Closes the gearbox of a robot's spinning mop, and lets the box be swung. Datum: the box's rim and the spindle's axis, millimetres.
- 2.2 screws at (15, 15.5), (31, −17.5), (−17.3, −11.8).
- The output gear's 15.1 collar turns up to 3.6. The spindle rises to 20.6; its cross pin sweeps 14.6 across at 17.6.
- A worm wheel's 2 mm pin at (18, −12) ends at 1.1.
- Swing axis (50.5, 0). A toothed ring lies there from 2 up. It must slip at about 0.45 N m, on an O-ring 29 × 1.5 in the ring's 31.6 bore.
- Above it, a fixed bracket with a 27.65 hole, from 6.8 to 8.8, guides the swing.
- A 4 × 2 magnet at (25.9, −4.3) faces sensors on the bracket.
- The motor under the swing axis needs air and leads. Its flat top lies at the rim, and only the lid holds it down.
- 100,000 a year.

Two things turn against this lid, the gear's collar inside and the bracket outside, so acetal is the natural choice. It is a 2 mm plate on the box's outline.

Over the spindle stands a closed tower with a 15.4 mm bore. Its foot guides the gear's collar, and it clears the sweeping pin by about 0.2 mm. The roof leaves 1 mm above the raised spindle.

At the swing axis I stack the diameters. A 34 mm flange carries the toothed ring. A 29.2 mm hub, which its draft narrows to 29.1 at the ring's height, leaves 1.24 mm for the 1.5 mm O-ring, which is squeezed by about a sixth and slips when the mop is knocked. A low step keeps it at its height. Above, a 27.4 mm journal turns in the bracket.

This collar is hollow, and its floor is open on both sides of a 5 mm bar. The motor breathes there, and its leads come in near the axis, where swinging hardly bends them.

The magnet is pressed into a small raised seat.

The model, in build123d:

```python
"""Mop lid. The box's rim, from which the brief measures heights, lies at z = 42.4."""

from functools import cache
from math import acos, atan2, cos, degrees, dist, radians, sin, sqrt
from build123d import *

DRAFT = 0.6
MORE_DRAFT = 1.2
SMALL_SCREW = {"pilot": 1.8, "boss": 4.6, "hole": 2.4, "depth": 7}  # thread-forming, 2.2
MOP_MODULE, WORM_WHEEL, MOP_PINION, MOP_GEAR = 0.8, 20, 14, 40
CAN_D = 24.4
COLLAR_D = 27.4
BRACKET_RISE = 4.8
BRACKET_T = 2
CLUTCH_SEAT = (29.2, 31.6, 2.8)
CLUTCH_SHOULDER = (31.2, 1)
CLUTCH_FLANGE_D = 34
ARM_MAGNET, ARM_MAGNET_R, ARM_MAGNET_SUNK = (4, 2), 25, 0.6
HALL_WAYS = (121, 168.5)
PAD_T = 5
MOP_LIFT = 10
PAD_SQUEEZE = 1
MOP_FLOAT = 4
DISC_Z = MOP_LIFT - PAD_SQUEEZE + PAD_T
MOP_ARM = 50.5
MOP_HEADING = {"left": -20, "right": 243}
MOP_MOTOR_WAY = -48
MOP_RIM = 42.4
MOP_TOP = 44.4
WORM_D = 8
WORM_STEP = (WORM_D + MOP_MODULE * WORM_WHEEL) / 2
WORM_WHEEL_AT = (sqrt((MOP_MODULE * (MOP_PINION + MOP_GEAR) / 2) ** 2 - WORM_STEP ** 2), -WORM_STEP)
MOP_SHAPE = [(0, 0, 19.3), (*WORM_WHEEL_AT, 11.4), (60, -11.3, 3), (60, 11.3, 3)]
MOP_SCREWS = [(15, 15.5), (31, -17.5), (-17.3, -11.8)]
SPINDLE = (DISC_Z + 2 + MOP_FLOAT, 63)


def polar(r, angle, centre=(0, 0)):
    return centre[0] + r * cos(radians(angle)), centre[1] + r * sin(radians(angle))


def disc(d, *centres):
    with BuildSketch() as outline:
        with Locations(*(centres or [(0, 0)])):
            Circle(d / 2)
    return outline.sketch


def tile(w, h, *centres, r=0, turn=0):
    """Rectangles w by h about their centres, with corners of radius r."""
    with BuildSketch() as outline:
        with Locations(*(centres or [(0, 0)])):
            if 2 * r >= min(w, h):
                SlotOverall(max(w, h), min(w, h), rotation=turn + 90 * (h > w))
            elif r:
                RectangleRounded(w, h, r, rotation=turn)
            else:
                Rectangle(w, h, rotation=turn)
    return outline.sketch


def hull(*circles, grow=0):
    """A band drawn tight round circles (x, y, r), which are listed anticlockwise."""
    circles = [(x, y, r + grow) for x, y, r in circles]
    after = circles[1:] + circles[:1]
    ways = [degrees(atan2(b[1] - a[1], b[0] - a[0]) - acos((a[2] - b[2]) / dist(a[:2], b[:2]))) for a, b in zip(circles, after)]
    with BuildSketch() as outline:
        with BuildLine():
            for k, (a, b) in enumerate(zip(circles, after)):
                sweep_angle = (ways[k] - ways[k - 1]) % 360
                ThreePointArc(*[polar(a[2], ways[k] - sweep_angle * f, a) for f in (1, 0.5, 0)])
                Line(polar(a[2], ways[k], a), polar(b[2], ways[k], b))
        make_face()
    return outline.sketch


ALONG_X = Plane.YZ                                            # outline in (y, z), extruded along x
ALONG_Y = Plane((0, 0, 0), x_dir=(1, 0, 0), z_dir=(0, -1, 0))  # outline in (x, z), extruded toward -y


def prism(outline, start, end, draft=DRAFT, along="z"):
    """The outline, true to size at start and narrowing by the draft toward end. Along x it lies in (y, z), along y in (x, z)."""
    plane, sign = {"x": (ALONG_X, 1), "y": (ALONG_Y, -1), "z": (Plane.XY, 1)}[along]
    foot, solids = plane.offset(sign * start), []
    way = plane.z_dir * sign * (end - start)
    for face in outline.faces():
        solid = Solid.extrude(foot * face, way)
        if draft:
            sides = [f for f in solid.faces() if abs(f.normal_at().dot(plane.z_dir)) < 0.5]
            solid = solid.draft(sides, Plane(foot.origin, z_dir=way), draft)
        solids.append(solid)
    return Part(solids)


def pad(outline, start, end, draft=DRAFT, along="z"):
    add(prism(outline, start, end, draft, along).solids())


def pocket(outline, start, end, draft=DRAFT, along="z"):
    add(prism(outline, start, end, draft, along).solids(), mode=Mode.SUBTRACT)


def plate(outline, start, end, along="z"):
    """A pad without draft: thin, or of a bought part."""
    pad(outline, start, end, 0, along)


def pierce(outline, start, end, along="z"):
    """A pocket without draft: through a wall, a pin hole or a seat."""
    pocket(outline, start, end, 0, along)


MOP_ARM_MAGNET = polar(ARM_MAGNET_R, HALL_WAYS[0] + MOP_MOTOR_WAY - MOP_HEADING["right"], (MOP_ARM, 0))


def swing_collar(centre, top):
    """The hub for the swing gear, and the journal by which a gear case is swung."""
    pad(disc(CLUTCH_SHOULDER[0], centre), top, top + CLUTCH_SHOULDER[1], MORE_DRAFT)
    pad(disc(CLUTCH_SEAT[0], centre), top, top + BRACKET_RISE - 0.15, MORE_DRAFT)
    pad(disc(COLLAR_D, centre), top + BRACKET_RISE - 0.15, top + BRACKET_RISE + BRACKET_T, MORE_DRAFT)
    pocket(disc(CAN_D + 0.6, centre), top + BRACKET_RISE + BRACKET_T, top, MORE_DRAFT)


def magnet_seat(at, top):
    """For the magnet by which the bracket's two sensors find an arm."""
    d, h = ARM_MAGNET
    plate(disc(d + 2.4, at), top, top + h - ARM_MAGNET_SUNK)
    pierce(disc(d - 0.08, at), top - ARM_MAGNET_SUNK, top + h)


def mop_outline():
    return hull(*MOP_SHAPE) + disc(SMALL_SCREW["boss"] + 0.6, *MOP_SCREWS)


@cache
def make_mop_lid():
    pivot, roof = (MOP_ARM, 0), SPINDLE[1] + 1
    with BuildPart() as lid:
        pad(mop_outline() + disc(CLUTCH_FLANGE_D, pivot), MOP_RIM, MOP_TOP)
        swing_collar(pivot, MOP_TOP)
        magnet_seat(MOP_ARM_MAGNET, MOP_TOP)
        pad(disc(19), MOP_TOP, roof + 1.6)
        pocket(disc(15.4), MOP_RIM, roof)
        plate(disc(5, WORM_WHEEL_AT), MOP_TOP, MOP_TOP + 0.6)
        pierce(disc(2.05, WORM_WHEEL_AT), MOP_RIM, 43.7)
        pierce(disc(SMALL_SCREW["hole"], *MOP_SCREWS), MOP_RIM, MOP_TOP)
        pierce(disc(23, pivot) - tile(5, 30, pivot), MOP_RIM, MOP_TOP)  # vents; the rear one lets the leads down to the motor's terminals
    return lid.part


result = make_mop_lid()
```
